- Holds a gearmotor in line with a ball screw, sunk into a slide of a mobile robot.
- Datum: the carrying plate's top face and the gearbox's front face. The screw's axis lies 3 mm above the plate.
- The plate has a window 70 mm wide under the axis.
- Beside it, on a line 8 mm in front of the gearbox's face: M8 threads 48 mm either side of the axis, and 6 mm pins 61 mm either side. One pin has a collar, 8 mm in diameter and 2 mm high, on the plate.
- Gearbox: 60 mm square, pilot 50 mm, four M5 screws on a 70 mm circle.
- A 38 mm coupling begins 18 mm in front of the gearbox.
- Another plate passes 42 mm above.
- Load: 6 N m of torque and a 2.8 kg motor; no screw thrust.
- 240 a year.

There is little height between the plates, so the block hangs in the window by two ears. Its body is 64 x 60 mm, which leaves 3 mm each side in the window, and its top is 33 mm above the plate, 9 mm under the passing one.

The loads are small: 6 N m across screws 96 mm apart is about 60 N. Alignment matters more, so the block is milled from 6061-T6, with the 50 mm pilot bored in relation to the ears' seats. Anodising protects it.

It is 16 mm thick, which ends 2 mm before the coupling and gives the M5 screws full thread. The ears are 23 mm high and 136 mm across, with 9 mm holes for the M8 screws.

Both pin holes have a counterbore underneath, 9 mm wide and 2.2 mm deep. The collared pin can then stand on either side, and it is trapped once the block is down.

CAD program (CadQuery, mm):

```python
"""Motor block. The origin is on the screw's axis, at the gearbox's front face; the block lies toward +z. Height runs along +y, and the carrying plate's top is y = -3."""

import cadquery as cq

AXIS_RISE = 3
BLOCK_BODY = (64, 60)
BLOCK_EARS = 136
EAR = 23
EAR_PITCH = 96
EAR_DOWEL = (6, 30)
EAR_DOWEL_PITCH = 122
MOTOR_BLOCK = 16
FLANGE_PCD = 70
GEARBOX_PILOT = 50
COLLAR_SEAT = (3, 2.2)
CLEAR = {3: 3.4, 4: 4.5, 5: 5.5, 6: 6.6, 8: 9, 10: 11, 12: 13.5, 16: 17.5}


def fixed_block(thickness):
    """A block that hangs in the plate's window by its ears, on a dowel and a diamond pin; the screw's axis is z."""
    ears = (
        cq.Workplane("XY")
        .box(BLOCK_EARS, EAR, thickness, centered=(True, False, False))
        .translate((0, -AXIS_RISE, 0))
    )
    body = cq.Workplane("XY").box(*BLOCK_BODY, thickness, centered=(True, True, False))
    ear_seat = cq.Workplane("XZ", origin=(0, -AXIS_RISE, thickness / 2))
    return (
        ears.union(body)
        .copyWorkplane(ear_seat)
        .pushPoints([(-EAR_PITCH / 2, 0), (EAR_PITCH / 2, 0)])
        .hole(CLEAR[8], EAR)
        # For the collar of a diamond pin.
        .copyWorkplane(ear_seat)
        .pushPoints([(-EAR_DOWEL_PITCH / 2, 0), (EAR_DOWEL_PITCH / 2, 0)])
        .cboreHole(EAR_DOWEL[0], EAR_DOWEL[0] + COLLAR_SEAT[0], COLLAR_SEAT[1], EAR)
    )


# 60 frame gearbox: pilot 50, bolt circle 70
result = (
    fixed_block(MOTOR_BLOCK)
    .faces("<Z")
    .workplane(origin=(0, 0, 0))
    .hole(GEARBOX_PILOT)
    # A bore with a lead-in.
    .faces("<Z")
    .edges("%CIRCLE")
    .chamfer(0.5)
    .faces("<Z")
    .workplane(origin=(0, 0, 0))
    .polarArray(FLANGE_PCD / 2, 45, 360, 4)
    .hole(5)
)
```
